- Roll control surface at the rear of a drone's left wing; swings 20° up and down.
- Datum: the inboard end of the hinge line, which is 345 mm long.
- It continues the wing's section. At the hinge line this is 17 mm thick inboard and 15 outboard; it runs out to a 3 mm trailing edge, 71 mm behind the line inboard and 62 outboard.
- Two bought hinges, 79 and 270 mm from the datum: arms 5 wide, 3 thick and 17 long, knuckles 7 mm across.
- A control horn, 106 mm from the datum: its base, 12 mm wide, lies 9 mm below the hinge line, from 8 to 35 mm behind it. Two 5 mm posts, 21 and 30 mm behind the line, end 1.8 mm above it under a plate of 8 x 17 x 1.
- Peak torque from the servo: 0.74 N·m.
- 300 a year.

Mass behind a hinge invites flutter, so the surface is moulded in solid foam: about 0.22 litres, or 33 g at 0.15 g/cm³.

Its nose starts 0.6 mm behind the hinge line and is bevelled by 23° above and below. That leaves 3° beyond the full swing. Each end stops 1 mm short, so it does not rub on the wing.

The hinge arms lie in channels open to the underside, which draw with the mould. Notches 6.4 mm wide give the knuckles room.

The servo's torque must not hang on a glued skin. The horn's base therefore bears on a flat seat below. Its posts pass up through 5 mm holes to a plate in a shallow pocket on top, and the screws draw this plate onto the posts' ends. About 11 mm of foam is held between base and plate, but not squeezed. The middle of the plate lies about level with the upper skin.

The model, in build123d:

```python
"""Left aileron, in the aircraft's coordinates: x runs to the left wing tip, y aft and z up. The brief's datum lies at (542, 209, 123)."""

import math
from bisect import bisect
from collections import namedtuple
from functools import cache
from itertools import accumulate
from build123d import *

ADD, CUT, KEEP = Mode.ADD, Mode.SUBTRACT, Mode.INTERSECT
FAR = 200  # half height of a box that takes in the whole section
WING = [(124, 4, 287, 117), (423, 2, 283, 118), (700, 2, 275, 119), (790, 6, 270, 120), (860, 15, 265, 122), (930, 33, 262, 125),
        (990, 64, 261, 128), (1040, 107, 261, 130), (1075, 148, 260, 132), (1098, 190, 260, 133), (1110, 222, 259, 133)]
STAB = [(77, 706, 908, 0), (200, 710, 909, 0), (300, 715, 911, 0), (330, 723, 911, 0), (344, 736, 910, 0), (352, 756, 907, 0), (356, 788, 901, 0)]
FIN = [(158, 700, 905, 0), (240, 719, 919, 0), (286, 735, 927, 0), (314, 767, 932, 0), (331, 790, 934, 0), (338, 808, 922, 0)]
WING_FOIL, TAIL_FOIL = (0.1, 0.015), (0.085, 0)  # thickness and camber as shares of the chord
EDGE_T = 3  # blunt trailing edges
Control = namedtuple("Control", "a b hand swing horn hole servo_z slope hinges notch")
AILERON = Control((542, 209, 123), (887, 202, 126.5), 1, 20, 106, (4, -21), -7.8, 2.6, (79, 270), 7)
HINGE_GAP = 0.6
END_GAP = 1
HINGE_W = 5
HINGE_T = 3
HINGE_L = 17
HORN_BASE = (8, 35)
HORN_SEAT = -9
HORN_SCREWS = (21, 30)
HORN_TOP = 1.8


def about(middle, size):
    return middle - size / 2, middle + size / 2


def grown(limits, by):
    return limits[0] - by, limits[1] + by


def across(axis, limits):
    """The sketch plane of a feature along that axis. Its points are (y, z), (x, z) or (x, y)."""
    return {"x": Plane.YZ.offset(limits[0]), "y": Plane.XZ.offset(-limits[1]), "z": Plane.XY.offset(limits[0])}[axis]


def prism(axis, limits, corners, mode=ADD, at=Location(), draft=0):
    """Extrudes an outline; a corner's third number is its radius. With draft it narrows towards the second limit, or along y towards the first."""
    with BuildSketch() as outline:
        Polygon(*[c[:2] for c in corners], align=None)
        for x, y, radius in (c for c in corners if len(c) > 2 and c[2]):
            fillet(outline.vertices().sort_by_distance((x, y, 0))[0], radius)
    plane = Plane(at * across(axis, limits).location)
    extrude(plane.from_local_coords(outline.sketch), limits[1] - limits[0], dir=plane.z_dir, taper=draft, mode=mode)


def block(x, y, z, r=0, along="z", mode=ADD, at=Location(), draft=0):
    """A box whose edges along one axis are rounded."""
    limits, u, v = {"x": (x, y, z), "y": (y, x, z), "z": (z, x, y)}[along]
    prism(along, limits, rectangle(u, v, r), mode, at, draft)


def rectangle(u, v, r=0):
    return [(u[0], v[0], r), (u[1], v[0], r), (u[1], v[1], r), (u[0], v[1], r)]


def round_boss(axis, limits, d, *centres, mode=ADD, at=Location()):
    with BuildSketch() as circles:
        with Locations(*(centres or [(0, 0)])):
            Circle(d / 2)
    plane = Plane(at * across(axis, limits).location)
    extrude(plane.from_local_coords(circles.sketch), limits[1] - limits[0], dir=plane.z_dir, mode=mode)


def reflect(place, own="x"):
    """The place across x = 0 for a piece that is symmetric across its own x, y or z."""
    plane, flip = Plane(place), lambda v: Vector(-v.X, v.Y, v.Z)
    return Location(Plane(flip(plane.origin), flip(plane.x_dir) * (-1 if own == "x" else 1), flip(plane.z_dir) * (-1 if own == "z" else 1)))


def blend(rows, at):
    """The row at a station, on curves that pass through the given rows and never overshoot them."""
    steps = [b[0] - a[0] for a, b in zip(rows, rows[1:])]
    rates = [[(v - u) / h for u, v in zip(a, b)] for a, b, h in zip(rows, rows[1:], steps)]
    slopes = [rates[0], *([2 * p * q / (p + q) if p * q > 0 else 0 for p, q in zip(a, b)] for a, b in zip(rates, rates[1:])), rates[-1]]
    k = min(max(bisect([r[0] for r in rows], at) - 1, 0), len(steps) - 1)
    h, t = steps[k], (at - rows[k][0]) / steps[k]
    return [(1 + 2 * t) * (1 - t) ** 2 * a + t * (1 - t) ** 2 * h * p + t * t * (3 - 2 * t) * b + t * t * (t - 1) * h * q
            for a, b, p, q in zip(rows[k], rows[k + 1], slopes[k], slopes[k + 1])]


def stations(rows, count):
    """Rows at even steps along the outline."""
    run = [0, *accumulate(math.hypot(b[0] - a[0], 1.5 * max(abs(v - u) for u, v in zip(a[1:4], b[1:4]))) for a, b in zip(rows, rows[1:]))]
    table = [(s, *r) for s, r in zip(run, rows)]
    return [blend(table, run[-1] * i / (count - 1))[1:] for i in range(count)]


def foil_z(row, shape, y):
    """Lower and upper skin of an aerofoil of the four-digit family at y."""
    (_, nose, tail, z), (thickness, camber) = row, shape
    chord, s = tail - nose, max(y - nose, 0) / (tail - nose)
    half = 5 * thickness * chord * (0.2969 * s ** 0.5 - 0.126 * s - 0.3516 * s ** 2 + 0.2843 * s ** 3 - 0.1036 * s ** 4) + EDGE_T / 2 * s
    line = z + camber * chord * ((0.8 * s - s * s) / 0.16 if s < 0.4 else (0.2 + 0.8 * s - s * s) / 0.36)
    return line - half, line + half


def foil(x, row, shape, inset=0):
    ys = [row[1] + (row[2] - row[1]) * (0.3 * (1 - math.cos(math.pi * k / 10)) + 0.4 * (k / 10) ** 2) for k in range(11)]
    points = [Vector(x, y, foil_z(row, shape, y)[1]) for y in ys[::-1]] + [Vector(x, y, foil_z(row, shape, y)[0]) for y in ys[1:]]
    if inset:
        loop = [points[-1], *points, points[0]]
        points = [p + Vector(1, 0, 0).cross((p - a).normalized() + (b - p).normalized()).normalized() * inset for a, p, b in zip(loop, points, loop[2:])]
    return Wire([Edge.make_spline(points, parameters=list(range(len(points)))), Edge.make_line(points[-1], points[0])])


SECTIONS = {"wing": (stations(WING, 28), WING_FOIL), "stab": (stations(STAB, 18), TAIL_FOIL), "fin": (stations(FIN, 16), TAIL_FOIL)}


@cache
def skin(name):
    rows, shape = SECTIONS[name]
    return Solid.make_loft([foil(row[0], row, shape) for row in rows])


Moulding = namedtuple("Moulding", "outer under over")  # the plain body, the hollows that the core forms, and those that the cavity forms


def moulded(form):
    with BuildPart() as piece:
        add(form.outer)
        for room in filter(None, (form.under, form.over)):
            add(room, mode=CUT)
    return piece.part


def hinge_frame(control):
    """x along the hinge line, y aft, z up."""
    along = (Vector(control.b) - Vector(control.a)).normalized()
    return Location(Plane(control.a, along, Vector(0, 0, 1) - along * along.Z))


def hinge_length(control):
    return math.dist(control.a, control.b)


def at_horn(control, place=Location(), own="x"):
    return hinge_frame(control) * Pos(control.horn, 0, 0) * (place if control.hand > 0 else reflect(place, own))


def hinge_beds(control, way):
    """Channels from below for the hinges' arms, and notches for their knuckles, ahead of the hinge line (-1) or behind it (1)."""
    for x in control.hinges:
        block(about(x, HINGE_W), sorted((0, way * HINGE_L)), (-30, HINGE_T / 2), at=hinge_frame(control))
        block(about(x, HINGE_W + 1.4), sorted((0, way * control.notch)), (-30, 30), at=hinge_frame(control))


@cache
def flap(control, name, x):
    """The part of a skin behind the hinge line, between two stations, with its nose bevelled for the swing."""
    bevel = HINGE_GAP + 30 * math.tan(math.radians(control.swing + 3))
    with BuildPart() as piece:
        prism("x", (END_GAP if control is AILERON else -30, hinge_length(control) - END_GAP),
              [(HINGE_GAP, -1), (bevel, -31), (120, -31), (120, 31), (bevel, 31), (HINGE_GAP, 1)], at=hinge_frame(control))
        block(x, (0, 1000), (-FAR, FAR), mode=KEEP)
        add(skin(name), mode=KEEP)
    return piece.part


@cache
def aileron_form():
    horn = at_horn(AILERON)
    with BuildPart() as under:
        hinge_beds(AILERON, 1)
        block((-6, 6), (0, HORN_BASE[1]), (-30, HORN_SEAT), at=horn)
        round_boss("z", (-30, HORN_TOP), 5, *[(0, y) for y in HORN_SCREWS], at=horn)
    with BuildPart() as over:
        block((-4, 4), grown(HORN_SCREWS, 4), (HORN_TOP, 30), 3, at=horn)
    return Moulding(flap(AILERON, "wing", (AILERON.a[0] - 10, AILERON.b[0] + 10)), under.part, over.part)


@cache
def make_left_aileron():
    return moulded(aileron_form())


result = make_left_aileron()
```
